On a 27 kg drone, each of four legs meets a landing skid, and this part joins the two.

The skid is a horizontal tube, 19.05 mm in diameter, which runs through. The leg is a tube of 15.875 mm. It stands square to the skid but leans 18° from the vertical, inward on both sides of the aircraft. Its end stops 11 mm from the skid's axis, and it is cross-drilled 4.2 mm at 21 mm from that axis, square to the skid. On the skid, a foam sleeve begins 20 mm from the leg's axis.

A hard landing puts up to 250 N through a leg, or 510 N if one skid touches first. The legs should come off for repair with hand tools; the skid need not. Mud, stubble and spray are normal. We build 150 aircraft a year, so 600 of these.

Leg and skid are square to each other, so the lean needs no angled part: a plain tee is turned on the skid by 18° and glued there. One shape then fits all four corners.

With two crossing bores and 600 a year, I sinter it in PA12, which is tough and needs no tool. The skid bore is 19.25 mm in a body of 25 mm diameter and 38 mm length. The leg bore is 16.1 mm in a 20.5 mm neck, which leaves 2.2 mm of wall, and its mouth is coned for entry. The leg stands on a floor just above the skid, so landing loads pass in compression and not through the screw.

An M4 cross screw, 21 mm from the skid's axis, keeps the leg in and can be undone. Two round seats, 19 mm apart, give its head and nut flat faces on the round neck.

The model, in build123d:

```python
"""Skid tee."""

from build123d import *

CLEAR = {3: 3.4, 4: 4.5, 5: 5.5}
SKID_D = 19.05
LEG_D = 15.875
LEG_FROM = 11
TEE_L, TEE_D, TEE_NECK_D, TEE_NECK_L, TEE_SCREW, TEE_FLATS = 38, 25, 20.5, 35, 21, 19


def half_section(points):
    """A section to revolve about z: points are (radius, z), or (radius, z, arc radius) where an arc leads to them."""
    with BuildSketch(Plane.XZ) as section:
        with BuildLine():
            for a, b in zip(points, points[1:] + points[:1]):
                if len(b) > 2:
                    RadiusArc(a[:2], b[:2], -b[2])
                else:
                    Line(a[:2], b[:2])
        make_face()
    return section.sketch


def on_axis(profile, bore=0):
    """A turned outside, closed along the axis or along a bore."""
    return half_section([(bore / 2, profile[0][1]), *profile, (bore / 2, profile[-1][1])])


UP = (Align.CENTER, Align.CENTER, Align.MIN)

with BuildPart() as tee:
    Cylinder(TEE_D / 2, TEE_L, rotation=(0, 90, 0))
    chamfer(tee.edges().filter_by(GeomType.CIRCLE), 0.8)
    Cylinder(TEE_NECK_D / 2, TEE_NECK_L, align=UP)
    Cylinder(SKID_D / 2 + 0.1, TEE_L, rotation=(0, 90, 0), mode=Mode.SUBTRACT)
    revolve(on_axis([(LEG_D / 2 + 0.1, LEG_FROM), (LEG_D / 2 + 0.1, TEE_NECK_L - 0.6), (LEG_D / 2 + 0.7, TEE_NECK_L)]), Axis.Z, mode=Mode.SUBTRACT)
    with Locations((0, 0, TEE_SCREW)):
        Cylinder(CLEAR[4] / 2, 30, rotation=(90, 0, 0), mode=Mode.SUBTRACT)
        with GridLocations(0, TEE_FLATS + 4, 1, 2):
            Cylinder(4.6, 4, rotation=(90, 0, 0), mode=Mode.SUBTRACT)

result = tee.part
```
